Two of these, face to face, form the ball bearing of a joystick: 10,000 pieces a year for 5,000 joysticks. One design must serve both above and below. Datum is the ball's centre, on the joint face; sizes in mm.

The steel ball is 14 across. A pin 2.5 × 18 runs through its centre, square to the stick. The shaft, 7 across, leaves on one side and a 6.8 nose on the other. The stick tilts 20° every way but must not spin by more than 2°. The housing locates a 24 square outline by a 3 wide rib at the middle of each side. Its screw bosses, for 2.9 screws at (±9, ±9), end 1.8 from the joint face, and its deck is 6.5 from that face.

In misuse the ball pushes with 330 N, mostly sideways, or with 200 N straight down. Greased; −25 to 50 °C.

Acetal slides well on steel and moulds accurately, and one injection tool makes both halves, since the mould parts at the ball's equator.

The seat is 14.2 mm across, so the ball has 0.1 mm all round for grease. It wraps the ball up to 4.5 mm from the joint face, where a 20° cone opens for the shaft or the slimmer nose. What remains seen from above is about 55 mm², so 200 N straight down gives an average of roughly 4 MPa.

Grooves 2.9 mm wide guide the pin's ends. With 0.2 mm on each side at 9 mm radius, the stick can twist only 1.3°. At full tilt a pin end rises 4.25 mm, and the groove is 4.8 mm deep.

A 24 mm square plate, 1.8 mm thick, fits between the housing's ribs and the screw bosses. The walls round the grooves are about 1.8 mm too, but the shell behind the seat is 2.5 mm, so it cools last and shrinks more. Even 0.5% more is only 0.07 mm across the seat, and the ball has 0.2 mm of play there.

CAD program (CadQuery, mm):

```python
"""Socket half."""

from math import cos, radians, tan
import cadquery as cq

HEIGHT = 42
WALL = 2.5
CEILING = HEIGHT - WALL
CLEAR = 3.2
PIN_DRAFT = 0.6
PIVOT_Z = 29.5
TILT = 20
DECK = CEILING - PIVOT_Z  # top of the housing's deck, from the ball's centre; its underside is FLANGE_T lower
FLANGE_T = 3.5
HALF = 24
HALF_T = 1.8
HALF_H = DECK - FLANGE_T
HALF_WALL = 2.5
HALF_SCREWS = [(x, y) for x in (-9, 9) for y in (-9, 9)]
BALL_D = 14
PIN_D = 2.5
PIN_L = 18
PLAY = 0.2
GROOVE_H = 4.8
SHAFT_D = 7


def rounded(length, width, r):
    return cq.Sketch().rect(length, width).vertices().fillet(r)


def gate(top, play=0.0):
    """The cone that the tilted shaft sweeps above the pivot."""
    throat = (SHAFT_D / 2 + play) / cos(radians(TILT))
    return cq.Workplane(obj=cq.Solid.makeCone(throat, throat + top * tan(radians(TILT)), top))


seat = (BALL_D + PLAY) / 2
dome = cq.Workplane("XY").sphere(seat + HALF_WALL).intersect(
    cq.Workplane("XY").box(HALF, HALF, HALF_H, centered=(True, True, False))
)
plate = cq.Workplane("XY").placeSketch(rounded(HALF, HALF, 3)).extrude(HALF_T, taper=1)
rib = cq.Workplane("XY").placeSketch(rounded(PIN_L + 4.6, PIN_D + 4, 1)).extrude(HALF_H, taper=2)
# grooves for the ends of the cross pin
grooves = cq.Workplane("XY").rect(PIN_L + 1, PIN_D + 2 * PLAY).extrude(GROOVE_H, taper=PIN_DRAFT)
screws = cq.Workplane("XY").pushPoints(HALF_SCREWS).circle(CLEAR / 2).extrude(HALF_T)

half = (
    dome.union(plate)
    .union(rib)
    .cut(grooves)
    .cut(cq.Workplane("XY").sphere(seat))
    .cut(gate(HALF_H, PLAY / 2))
    .cut(screws)
)

result = half
```
